This is the see-through cover of a bench tube heater, 3,000 a year. Take the hinge axis as datum. The deck it rests on lies 2.5 mm above the axis; a collar 76 by 52 mm, centred 44.5 mm in front, rises 7.5 mm from the deck, and tubes reach 24 mm above the axis. The housing offers two open-topped cradles, 3.9 mm wide, in side walls 60.4 mm apart; the cradles end 64.4 mm apart, and beyond each lies a catch 2.5 mm high and 1.2 deep. A trough wall stands 5.5 mm in front of the axis and may serve as a stop; it rises from the trough's floor, 9 mm below the axis, to the axis's height, and from there the housing slopes up to meet the deck 11 mm in front. The lid must fit without tools or extra parts, open with one finger to between 100 and 110°, stay there by itself, and survive 13 N pushing its front edge back. It is wiped with ethanol.

No extra parts means the hinge is moulded in. Polycarbonate is clear and tough enough to flex; the mould is polished.

The hood is 86 x 63 x 23.5 mm with 2 mm walls. Its roof is 1.6 mm, which puts the ceiling 24.4 mm above the axis, 0.4 mm over the tallest tube.

The hood's rear wall carries two ears, 3.4 mm thick, each freed from the leaf between them by a slit of about 1.4 mm so that it can spring 0.8 mm inwards. Each bears a 3.6 mm pin with a 2.2 mm ramped tip that snaps into the catch.

A nose 7 mm from the axis meets the trough wall at 108°. The weight balances near 68°, so the lid stays open. A 13 N push at 76 mm puts about 86 N on each nose; thick ears, gussets and blended roots answer that, still to be tested. A sideways push can free a pin.

The part in build123d (millimetres):

```python
"""Lid."""

import math
from build123d import *

DRAFT = 1
DECK = 72.5
PLAY = 0.2
BLOCK_Y = 21
HINGE_Y, HINGE_Z, OPEN = 65.5, 70, 108
RIM = DECK - HINGE_Z
LID_L, LID_W, LID_H, LID_R, LID_EDGE, LID_WALL = 86, 63, 23.5, 8.5, 3.5, 2
LID_ROOF = 1.6  # clears screw-cap tubes 45 long
LID_Y = BLOCK_Y - HINGE_Y
LEAF_W, LEAF_T, EAR_R, GUSSET_H = 59, 2.5, 4, 10
EAR_T, EAR_RISE, EAR_BLEND, EAR_ROOT = 3.4, 15, 8, 2  # ears stout and blended enough to bear the lid being forced back
SLIT_X, SLIT_W, SLIT_L = 25.5, 1.5, 12.9  # a slit lets each ear spring inward over its catch with about 17 N
PIN_D = 3.6
PIN_L = 2.5
TIP_D, TIP_RAMP, CATCH = 2.2, 26, 0.8  # the pins' ramped tips snap under the deck with the lid half open; pushed sideways, it frees one of them
NOSE_AT = 7
NOSE_R = 1.5
TROUGH_FRONT = 5.5
NOSE_ANGLE = OPEN - 90 - math.degrees(math.asin((TROUGH_FRONT - NOSE_R) / NOSE_AT))
UP = (Align.CENTER, Align.CENTER, Align.MIN)


def hood(wall, roof):
    """The lid's outer form, or the room in it."""
    with BuildPart() as form:
        with BuildSketch(Plane.XY.offset(RIM)):
            with Locations((0, LID_Y)):
                RectangleRounded(LID_L - 2 * wall, LID_W - 2 * wall, LID_R - wall)
        extrude(amount=LID_H - roof, taper=DRAFT)
        fillet(form.edges().group_by(Axis.Z)[-1], LID_EDGE - wall)
    return form.part


back, side, top = LID_Y + LID_W / 2 - 1, LEAF_W / 2, RIM + GUSSET_H
lean = GUSSET_H * math.tan(math.radians(DRAFT))
blend = Vector(-math.sqrt((EAR_BLEND + EAR_R) ** 2 - (EAR_BLEND - RIM) ** 2), RIM - EAR_BLEND)  # centre of the arc from rim to knuckle
with BuildPart() as pin:
    Cylinder(PIN_D / 2, PIN_L, align=UP)
    Cylinder(TIP_D / 2, PIN_L + PLAY + CATCH, align=UP)
    split(bisect_by=Plane((TIP_D / 2, 0, PIN_L), z_dir=Vector(0, 0, -1).rotate(Axis.Y, TIP_RAMP)))
with BuildPart() as ear:
    with BuildSketch(Plane.YZ):  # knuckle with its nose, and the gusset that ties it to the hood
        with BuildSketch(mode=Mode.PRIVATE) as rounds:
            Circle(EAR_R)
            with Locations((0, RIM)):
                Circle(LEAF_T)
            with PolarLocations(NOSE_AT, 1, NOSE_ANGLE):
                Circle(NOSE_R)
        make_hull(rounds.sketch.edges())
        with BuildLine():
            Polyline((back, top), (back, RIM), (blend.X, RIM))
            under = TangentArc((blend.X, RIM), blend.normalized() * EAR_R, tangent=(1, 0))
            Polyline(under @ 1, (0, 0), (0, RIM + LEAF_T))
            TangentArc((0, RIM + LEAF_T), (back, top), tangent=Vector(-1, 0).rotate(Axis.Z, -EAR_RISE))
        make_face()
    extrude(amount=side)
    with BuildSketch(Plane.XZ):  # its drafted section
        Polygon((side, -top), (side, RIM), (side - lean, top), (side - EAR_T + lean, top), (side - EAR_T, RIM), (side - EAR_T + lean, -top), align=None)
    extrude(amount=20, both=True, mode=Mode.INTERSECT)
    with Locations(Location((side, 0, 0), (OPEN / 2, 90, 0))):
        add(pin.part)
with BuildPart() as lid:
    add(hood(0, 0))
    with Locations((0, back / 2, RIM)):  # leaf
        Box(LEAF_W - EAR_T, -back, LEAF_T, align=UP)
    fillet(lid.edges().filter_by(Axis.X).sort_by_distance((0, back + 1, RIM + LEAF_T))[0], 1)
    with BuildSketch():
        with GridLocations(2 * SLIT_X, 1, 2, 1):
            SlotOverall(2 * SLIT_L, SLIT_W, rotation=90)
    extrude(amount=top, mode=Mode.SUBTRACT)
    add(ear.part)
    mirror(ear.part, Plane.YZ)
    fillet([lid.edges().sort_by_distance((x, back + 1, RIM + GUSSET_H / 2))[0] for x in (-side, side)], EAR_ROOT)
    add(hood(LID_WALL, LID_ROOF), mode=Mode.SUBTRACT)

result = lid.part
```
